Nine cables and an air hose, in a bundle 75 mm across, rise through the middle of a robot's oil-filled turning gearbox. A fixed tube must keep them out of the oil. Heights count from a face on the base: below it is a 100 mm bore, 37 mm deep, and an oil well in the face begins 58 mm from the axis. A gear tube with a 104 mm bore spins round the sleeve from 20 to 150 mm up. A rotary seal for a 100 mm shaft sits at 182 to 194 mm in the robot's frame, which turns 165° each way at up to 145°/s and is lowered over the sleeve at assembly. Nothing may stand higher than 232 mm. Yearly need: 1,500.

The seal and the bundle set the two diameters. Outside, the sleeve is 100 mm, ground where the seal runs, which leaves 2 mm to the spinning tube. Inside it is 88 mm, so the bundle has 6.5 mm all round. The wall between is 6 mm.

It is turned from C45 tube, induction-hardened to 50 HRC or more from 178 to 198 mm up and then ground. The seal's lip needs a track of at least 45 HRC, about 420 HB. S355 would take the press fit too, but it has under 200 HB, so the lip would wear a groove in it and leak. The foot goes 26 mm into the base with 0.08 mm of interference, and an O-ring in a groove stops oil that creeps down the joint. A collar 108 mm across and 6 mm high sets the depth, and ends 4 mm short of the oil well.

The frame comes down over the sleeve unseen, so its top tapers at 15° from 93 mm and opens the seal's lip gently. It ends at 226 mm.

The model, in OpenSCAD:

```openscad
// Cable sleeve. Here z counts from the base's underside; the face from which the brief counts heights lies at WAIST_FACE.

$fn = 180;

LEAD_IN = 0.8;  // chamfer at every seat and spigot
PRESS = 0.08;
WAIST_FACE = 212;
SLEEVE_D = 100;
SLEEVE_BORE = 88;
SLEEVE_Z = [186, 438];
SLEEVE_TAPER = [3.5, 13];  // 15 degrees from 93 lead the seal's lip on, DIN 3760

// For a cord of 2.5, squeezed to 2.
module o_ring_groove(d, middle) {
    translate([d / 2 - 2, middle - 1.6])
        square([d / 2, 3.2]);
}

// Radius and height of each corner, to be revolved about z.
module half_section() {
    seat = (SLEEVE_D + PRESS) / 2;
    collar = SLEEVE_D / 2 + 4;
    shaft = SLEEVE_D / 2;
    bore = SLEEVE_BORE / 2;

    polygon([
        // seat
        [seat - LEAD_IN, SLEEVE_Z[0]],
        [seat, SLEEVE_Z[0] + LEAD_IN],
        [seat, WAIST_FACE],
        // collar
        [collar - LEAD_IN, WAIST_FACE],
        [collar, WAIST_FACE + LEAD_IN],
        [collar, WAIST_FACE + 6 - LEAD_IN],
        [collar - LEAD_IN, WAIST_FACE + 6],
        // seal's track and taper
        [shaft, WAIST_FACE + 6],
        [shaft, SLEEVE_Z[1] - SLEEVE_TAPER[1]],
        [shaft - SLEEVE_TAPER[0], SLEEVE_Z[1]],
        // bore
        [bore + LEAD_IN, SLEEVE_Z[1]],
        [bore, SLEEVE_Z[1] - LEAD_IN],
        [bore, SLEEVE_Z[0] + LEAD_IN],
        [bore + LEAD_IN, SLEEVE_Z[0]]
    ]);
}

// C45; the seal's track, from z = 390 to 410, is induction-hardened to 50 HRC or more and then ground
module sleeve() {
    rotate_extrude()
        difference() {
            half_section();
            o_ring_groove(SLEEVE_D, WAIST_FACE - 8);
        }
}

sleeve();
```
